Each robot hangs two rockers under its steel floor, and each needs a bracket for its pivot pin: 400 a year.

Take the pin's axis as datum, running across the robot. The floor's underside is 105 above it. The pin is 16 in diameter. The rocker's sleeve, with its bush flanges, is 67 long and centred. The rocker itself is a 10 mm plate in the middle of that length. Behind the pin its top edge is 59 above the axis; from 23 ahead of the pin it climbs to 95. It swings 6 degrees up at the rear and 3.5 down. A castor wheel sweeps to within 43 ahead of the pin.

With the robot laden, the pin pushes up with 600 N. When the robot turns, 330 N sideways and 65 N m about the vertical come on top.

The pin should be held on both sides, because 65 N m about the vertical would twist a single plate. A fork does that, and one bent sheet gives both legs and the tie between them. I take 6 mm S235, laser-cut, bent and welded to the floor by its top edge.

The legs stand 68 apart, which leaves the sleeve 1 mm of play. Over both legs it is 80, a stock length for a shoulder screw as pin. If one leg took all the sideways force, it would see 330 x 105 / (56 x 6² / 6) = 103 MPa at the weld.

The tie has to be behind the pin, since the rocker climbs in front. It starts 69 above the axis, so the rocker's top edge still passes under it at full swing.

The legs end 20 below the axis, rounded. The two pin holes are reamed in line after welding, when the sheet has stopped moving.

The part in CadQuery (millimetres):

```python
"""Pivot bracket."""

import cadquery as cq

FLOOR_Z = 180
BOGIE_TOP = 134
PIVOT_Z = 75
PIVOT_D = 16
PIVOT_GAP, PIVOT_T, PIVOT_R, PIVOT_LEG = 68, 6, 8, 56
PIVOT_GRIP = PIVOT_GAP + 2 * PIVOT_T


def make_pivot_bracket():
    """A fork that is welded on by its top edge; its back ties the two legs above the arm."""
    top, half = FLOOR_Z - PIVOT_Z, PIVOT_LEG / 2
    back, arch = -half - PIVOT_R - PIVOT_T, BOGIE_TOP + 10 - PIVOT_Z

    inside = (
        cq.Workplane("XY", origin=(back + PIVOT_T, 0, arch))
        .box(-back - PIVOT_T, PIVOT_GAP, top - arch, centered=(False, True, False))
        .edges("|Z and <X")
        .fillet(PIVOT_R)
    )
    bracket = (
        cq.Workplane("XY", origin=(back, 0, arch))
        .box(-back, PIVOT_GRIP, top - arch, centered=(False, True, False))
        .edges("|Z and <X")
        .fillet(PIVOT_R + PIVOT_T)
        .cut(inside)
    )

    leg = (
        cq.Workplane("XZ", origin=(0, -PIVOT_GAP / 2, 0))
        .center(0, (top - 20) / 2)
        .rect(PIVOT_LEG, top + 20)
        .extrude(PIVOT_T)
        .edges("|Y and <Z")
        .fillet(20)
    )
    pivot = cq.Workplane("XZ").circle(PIVOT_D / 2).extrude(PIVOT_GRIP / 2, both=True)
    return bracket.union(leg).union(leg.mirror("XZ")).cut(pivot)


result = make_pivot_bracket()
```
